Needed: the shank of a small winding key for a metronome, 60,000 a year. A separate cast grip goes on its outer end, in a blind bore of 3.4 mm, 5 mm deep.

The datum is the end face of the winding socket, outward positive. The socket is threaded M2.5 × 0.45, right-hand, to a depth of 5.2 mm; its mouth is 2.6 mm wide for the first 0.5 mm, and its flat face is 3.3 mm across. The key must seat on that face. It passes a 4.6 mm hole in the case, whose raised rim ends at 3.3 mm; the grip has to turn clear of the rim.

When stowed, the shank is pushed up to the grip into a holder in the case's back, 7.5 mm deep and open at its inner end, and held by two springy jaws with a free bore of 3.42 mm. Winding takes about 5 N mm. It is handled with bare fingers.

The shank is 3.5 mm in diameter. That spreads the 3.42 mm jaws slightly, so they hold it, presses into the grip's 3.4 mm bore, and passes the 4.6 mm hole freely.

It is 12.5 mm long from its shoulder: 7.5 mm free, which fills the holder and carries the grip 4.2 mm clear of the rim, and 5 mm knurled inside the grip. In front is a 4.5 mm length of M2.5, which stops short of the socket's 5.2 mm of thread, so the shoulder seats first. The first 0.45 mm under the shoulder stays plain as thread run-out, and the socket's wider mouth clears it. A small bevel on the shoulder leads it into the jaws.

Winding stress is only a few MPa, so plain C10C will do. The end is reduced in the header, thread and knurl are rolled, and nickel plating suits fingers.

The model, in CadQuery:

```python
"""Key stem. Threaded M2.5 for the socket, and knurled in the grip."""

import cadquery as cq

KEY_THREAD = 2.5
KEY_D = 3.5
KEY_L = 12.5
KEY_TIP = 4.5

r, s = KEY_THREAD / 2, KEY_D / 2

# A profile of (r, z), revolved about z.
result = (
    cq.Workplane("XZ")
    .polyline([(0, -KEY_TIP), (r, -KEY_TIP), (r, 0), (s - 0.15, 0), (s, 0.3), (s, KEY_L), (0, KEY_L)])
    .close()
    .revolve(360, (0, 0), (0, 1))
)
```
